Four bare 2.4 mm heater pins, fed with 3 V and 9 A, end inside an open metal guard on a vacuum chamber; this part shuts the guard's mouth round them and receives the heater plug. It rests on two steel posts with M4 threads, whose ends are the datum, 26 mm from the axis at 60° and 240° from one pin; the pins stand 90° apart on a 25 mm circle and reach 8.3 mm above the datum, and the guard has a 70.6 mm bore and ends at 10 mm. The plug slides over a 38 mm round, its mouth coming to rest 4 mm above the datum and its body reaching 9 mm further, with a key 4 mm wide and 3 mm high at 45° and a latch that closes to 35 mm across in the 3 mm next to its mouth. The part stays on during a 200 °C bake, in air, and 25 are made a year.

Hands and dropped tools must be kept off the pins, and the plug must go on one way only. PEEK insulates and stands the bake. At this volume the part is turned from bar, with its holes and keyway cut in one set-up.

The disc is 69 mm wide and 4 mm thick, and leaves 0.8 mm to the guard all round. The spigot ends 13 mm above the posts, so the pins lie 4.7 mm below its end, in 6.5 mm holes too narrow for a fingertip. Each hole leaves about 2 mm round its pin for the plug's contact.

Four evenly spaced pins would accept the plug in four positions, so a single keyway sits between two of them. It is 4.2 mm wide, as 4 mm would leave the key no play. At 3 mm deep its round end would narrow it from 0.9 mm down, and the key would jam, so it is 5.3 mm deep, which keeps its full width for 3.2 mm, past the key's 3 mm. The latch groove, 3 mm wide and 35 mm across, lies directly above the disc.

The screw holes are 5 mm wide. In the bake the plastic outgrows the steel by about 0.28 mm at each post, as it grows by 55 millionths per °C up to 150 °C and by 130 above, against the steel's 17. The usual 4.5 mm for M4 would allow only 0.25, while 5 mm allows 0.5.

The part in build123d (millimetres):

```python
"""Pin shroud. Shuts the top guard's mouth. The heater plug slides over the spigot, one way round only, and latches in its groove."""

from math import sqrt
from build123d import *

RIM_CHAMFER = 0.8
EDGE = 0.5
POST_HOLE = 5  # for M4, with room for the plastic's growth in the bake
PIN_CIRCLE = 25
PIN_SPAN, PAIR_CLOCK = PIN_CIRCLE / sqrt(2), 45  # two neighbouring pins feed one heater; the keyway lies between two such pins
CONNECTOR_CLOCK = 45  # turns each pin's place about its own axis, which leaves a round hole as it is
SHROUD_D, SHROUD_T, SHROUD_HOLE = 69, 4, 6.5
SPIGOT_D, SPIGOT_L, KEYWAY_W, KEYWAY_DEEP, LATCH_D, LATCH_W = 38, 9, 4.2, 5.3, 35, 3  # the keyway's round end lies beyond the key, which is 4 wide and 3 high
POST_R = 26
POST_CLOCK = 60


def spin(angle):
    return Rot(0, 0, angle)


def profile(*corners):
    """Half section of a turned piece, from (diameter, z) corners."""
    with BuildSketch(Plane.XZ) as section:
        Polygon(*[(d / 2, z) for d, z in corners], align=None)
    return section.sketch


def annulus(outside, bore, z=0):
    with BuildSketch(Plane.XY.offset(z)) as section:
        Circle(outside / 2)
        Circle(bore / 2, mode=Mode.SUBTRACT)
    return section.sketch


def rims(part, d, z=None):
    """The circular edges of that diameter, at that height if one is given."""
    return [e for e in part.edges().filter_by(GeomType.CIRCLE) if abs(2 * e.radius - d) < 1e-4 and (z is None or abs(e.arc_center.Z - z) < 1e-4)]


PIN_PAIRS = [spin(angle) * Pos(PIN_SPAN / 2, 0) for angle in (PAIR_CLOCK, PAIR_CLOCK + 180)]  # x points outward
PIN_PLACES = [pair * Pos(0, side * PIN_SPAN / 2) * spin(-side * CONNECTOR_CLOCK) for pair in PIN_PAIRS for side in (-1, 1)]
POST_PLACES = [spin(angle) * Pos(POST_R, 0) for angle in (POST_CLOCK, POST_CLOCK + 180)]

top = SHROUD_T + SPIGOT_L
with BuildPart() as part:
    revolve(profile((0, 0), (SHROUD_D, 0), (SHROUD_D, SHROUD_T), (SPIGOT_D, SHROUD_T), (SPIGOT_D, top), (0, top)))
    chamfer(rims(part, SHROUD_D), EDGE)
    chamfer(rims(part, SPIGOT_D, top), RIM_CHAMFER)
    extrude(annulus(SHROUD_D, LATCH_D, SHROUD_T), LATCH_W, mode=Mode.SUBTRACT)
    with Locations(*PIN_PLACES):
        Hole(SHROUD_HOLE / 2)
    with Locations(*POST_PLACES):
        Hole(POST_HOLE / 2)
    with BuildSketch(Plane.XY.offset(SHROUD_T)):
        with PolarLocations(SPIGOT_D / 2, 1, PAIR_CLOCK):
            SlotOverall(2 * KEYWAY_DEEP, KEYWAY_W)
    extrude(amount=SPIGOT_L, mode=Mode.SUBTRACT)

result = part.part
```
